Cables enter a robot through an upright steel tube in the middle of its base. This part holds the tube up from below.

- The tube has a 100 mm bore and a collar 120 mm across. The collar lies in a recess 124 mm wide, flush with the machined underside of the base's deck.
- The deck has four M6 threads, 14 mm deep, on a circle of 138 mm round the tube's axis, at 45° to the robot's front.
- The tube weighs about 3 kg. A shaft seal at its upper end drags on it as the robot turns; it must not turn or drop.
- The cables use the whole bore and rub where they enter. A rubber edge bush for a 100 mm hole is to be fitted there.
- Other screw heads leave a free circle of 256 mm.
- Dusty air; 300 a year.

A flat ring does the whole job, so it is laser-cut from 8 mm S235, tumbled and zinc-plated. Tumbling takes the burr off the edge near the cables.

The bore is 100 mm like the tube's, so nothing narrows the passage and the bush fits. From there to the collar's rim, a band 10 mm wide carries the collar all round.

The four 6.6 mm holes lie outside the recess, so each screw pulls the ring against the deck right beside the collar. At 160 mm outside, 7.7 mm of steel remain beyond the holes. The load is small. The 8 mm keep the ring flat between screws 98 mm apart, so it bears on the collar there too. The collar must not lie below flush, or the ring can't clamp it.

CAD program (build123d, mm):

```python
"""J1 tube flange."""

import math
from collections import namedtuple
from build123d import *

X, Y, Z, ORIGIN = Vector(1, 0, 0), Vector(0, 1, 0), Vector(0, 0, 1), Vector(0, 0, 0)
CUT = Mode.SUBTRACT
PITCH = {3: 0.5, 4: 0.7, 5: 0.8, 6: 1, 8: 1.25, 10: 1.5, 12: 1.75, 16: 2, 18: 1, 20: 2.5, 13.16: 1.337, 15.2: 1.411, 16.66: 1.337}
TAP_DRILL = {3: 2.5, 4: 3.3, 5: 4.2, 6: 5, 8: 6.8, 10: 8.5, 12: 10.2, 16: 14, 18: 17, 20: 17.5, 13.16: 11.8, 15.2: 14, 16.66: 15.25}
CLEARANCE = {3: 3.4, 4: 4.5, 5: 5.5, 6: 6.6, 8: 9, 10: 11, 12: 13.5, 16: 17.5, 20: 22}  # ISO 273 medium
LEAD_IN = 1
STOCK = 4  # on the machined faces of castings
evenly = lambda count, start=0: tuple(start + 360 * k / count for k in range(count))
BASE_DECK = (480, 515)


def spot(axis, h, u=0, v=0):
    """The point at h along X, Y or Z; u and v are its two other coordinates in their order."""
    return Vector(h, u, v) if axis.X else Vector(u, h, v) if axis.Y else Vector(u, v, h)


def across(axis, at=ORIGIN, x_dir=None):
    """The place at a point whose z is the axis."""
    return Plane(at, x_dir=x_dir or (Y if abs(axis.X) > 0.5 else X), z_dir=axis).location


def ring(axis, centre, pcd, angles):
    return [centre + spot(axis, 0, pcd / 2 * math.cos(math.radians(a)), pcd / 2 * math.sin(math.radians(a))) for a in angles]


def oblong(u0, u1, v0, v1, r=0):
    return [(u0, v0, r), (u1, v0, r), (u1, v1, r), (u0, v1, r)]


def outline(corners, place):
    """A face from corners (u, v) or (u, v, radius); place turns u and v into a point."""
    points, runs = [place(*c[:2]) for c in corners], []
    for k, (corner, p) in enumerate(zip(corners, points)):
        if len(corner) < 3 or not corner[2]:
            runs.append([p])
            continue
        back, on = (points[k - 1] - p).normalized(), (points[(k + 1) % len(points)] - p).normalized()
        half, r = math.acos(back.dot(on)) / 2, corner[2]
        runs.append([p + back * r / math.tan(half), p + (back + on).normalized() * (r / math.sin(half) - r), p + on * r / math.tan(half)])
    edges = []
    for run, following in zip(runs, runs[1:] + runs[:1]):
        if len(run) == 3:
            edges.append(Edge.make_three_point_arc(*run))
        if (following[0] - run[-1]).length > 1e-6:
            edges.append(Edge.make_line(run[-1], following[0]))
    return Face(Wire(edges))


def sketch(corners, axis, h):
    return outline(corners, lambda u, v: spot(axis, h, u, v))


Facing = namedtuple("Facing", "name axis at size inner high", defaults=(0, STOCK))  # size: a diameter, or corners round at
Seat = namedtuple("Seat", "name axis at d depth cored lead fit", defaults=(0, LEAD_IN, False))  # cored: the hole that is there before; fit: finished to H7
BackFace = namedtuple("BackFace", "name axis at size inner")  # the far side of a flange, from its rim in to a neck
Tapped = namedtuple("Tapped", "name axis points d depth through", defaults=(False,))
Reamed = namedtuple("Reamed", "name axis points d depth")


def drill_depth(cut):
    """How deep the tap drill goes under a thread."""
    return cut.through or cut.depth + 3 * PITCH[cut.d]


def cut_profile(cut):
    """Half the section of a round feature, from its mouth down."""
    if isinstance(cut, Facing):
        return oblong(0, cut.size / 2, 0, cut.high + 1)
    if isinstance(cut, BackFace):
        return oblong(cut.inner / 2, cut.size / 2 + 1, -2 * STOCK, 0)
    r = cut.d / 2
    if isinstance(cut, Seat):
        wall = [(r + cut.lead + 0.5, 0.5), (r, -cut.lead), (r, -cut.depth)] if cut.lead else [(r, 0.5), (r, -cut.depth)]
    elif isinstance(cut, Tapped) and drill_depth(cut) > cut.depth:
        core = TAP_DRILL[cut.d] / 2
        wall = [(r, 1), (r, -cut.depth), (core, -cut.depth), (core, -drill_depth(cut))]
    else:
        wall = [(r, 1), (r, -cut.depth)]
    drill_point = 0.3 * cut.d * (isinstance(cut, Reamed) and cut.d > 25)  # those of small drills are left out
    return [(0, wall[0][1]), *wall, (0, wall[-1][1] - drill_point)]


def machine(cuts):
    """Takes the machined features out of the part that is being built."""
    tools = []
    for cut in cuts:
        if isinstance(cut, Facing) and isinstance(cut.size, list):
            extrude(outline(cut.size, lambda u, v: cut.at + spot(cut.axis, 0, u, v)), amount=cut.high + 1, dir=cut.axis, mode=CUT)
        else:
            tool = Solid.revolve(outline(cut_profile(cut), lambda r, h: Vector(r, 0, h)), 360, Axis.Z)
            tools += [across(cut.axis, p) * tool for p in getattr(cut, "points", None) or [cut.at]]
    if tools:
        add(tools, mode=CUT)


J1_TUBE = (100, 110, 160, 8)
J1_TUBE_SCREWS = ring(Z, Z * BASE_DECK[0], 138, evenly(4, 45))
Blank = namedtuple("Blank", "corners thickness holes windows", defaults=((), ()))  # corners or a diameter; holes: (x, y, d)


def holes_at(points, d):
    return [(*tuple(p)[:2], d) for p in points]


J1_FLANGE_BLANK = Blank(J1_TUBE[2], J1_TUBE[3], [(0, 0, J1_TUBE[0]), *holes_at(J1_TUBE_SCREWS, CLEARANCE[6])])
blank = J1_FLANGE_BLANK
cuts = ()

with BuildPart() as part:
    with BuildSketch():
        if isinstance(blank.corners, list):
            add(sketch(blank.corners, Z, 0))
        else:
            Circle(blank.corners / 2)
        for x, y, d in blank.holes:
            with Locations((x, y)):
                Circle(d / 2, mode=CUT)
        for window in blank.windows:
            add(sketch(window, Z, 0), mode=CUT)
    extrude(amount=blank.thickness)
    machine(cuts)

result = part.part
```
